Design the fixed edge against which a chopper's knives cut bare stalks up to 50 mm thick. The datum is the stalk's axis where it comes through the housing's front wall, at the wall's inner face; the stalk arrives through a bore of 82.5 mm. The chopper's upright axis lies 88 mm behind that face. Its knives turn at 1,200 rpm on a radius of 85.4 mm and are 160 mm high, centred on the stalk. The wall has two M8 threads, 56 mm to the side of the stalk's axis and 110 mm above and below it. The housing's side wall is 90 mm from the axis, with an inside bend radius of 12 mm. The motor's peak of 40 N m gives about 470 N at the edge, and soil comes in with the stalks. Yearly need: 24.

The edge will wear on soil, so it is a separate bolted bar of 450 HB wear plate, 12 thick, laser cut and blackened.

It measures 34 × 260. The cutting edge stands 41.5 from the stalk's axis, just outside the bore's radius of 41.25, so the stalk doesn't catch on it in this place. At the bar's inner face, 76 from the chopper's axis, the edge lies √(76² + 41.5²) = 86.6 from that axis, which leaves 1.2 to the knives.

The two holes are slots, 9 wide with 4 of travel across the bar. They let the fitter set the gap to 1 and close it again as the edge wears. That moves the edge into the bore: to 41.1 from the stalk's axis at the first setting, and to 39 at the slots' end, since the M8 bolts' play adds 0.5 to the 2 of travel on that side. There a square step of 2.25 could catch a stalk. So the corner that lies against the wall has a chamfer of 3 × 45° on the cutting edge's side, milled before the bar is blackened. Even at the slots' end it starts 42 from the stalk's axis, 0.75 outside the bore, and leads the stalk over the bar. Behind the cutting edge 9 of the thickness stay square.

The length puts the bolts at ±110, clear of knives that reach only ±80. The far edge ends at 75.5, short of the wall's bend, which starts at 78, so the bar lies flat.

CAD program (CadQuery, mm):

```python
"""Shear bar. Beside the stalk's bore; its slots set it 1 from the knives, and a chamfer leads the stalk over it.
The stalk's axis is x = y = 0, with x to the side and y up; z = 0 faces the knives, and z = 12 lies on the wall."""

import cadquery as cq

CLEAR = {3: 3.4, 5: 5.5, 6: 6.6, 8: 9, 10: 11, 12: 13.5, 16: 17.5, 20: 22}
PLATE = 12
SHEAR_BAR = (41.5, 75.5, 130)
SHEAR_BOLTS = [(56, z) for z in (-110, 110)]
SHEAR_LEAD = 3  # the chamfer; at the slots' end the bar stands 2.25 inside the bore

y0, y1, half = SHEAR_BAR

piece = (
    cq.Workplane("XY")
    .moveTo((y0 + y1) / 2, 0)
    .rect(y1 - y0, 2 * half)
    .pushPoints(SHEAR_BOLTS)
    .slot2D(4 + CLEAR[8], CLEAR[8])
    .extrude(PLATE)
)
piece = piece.faces(">Z").edges("<X").chamfer(SHEAR_LEAD)  # on the wall's side, next to the stalk

result = piece
```
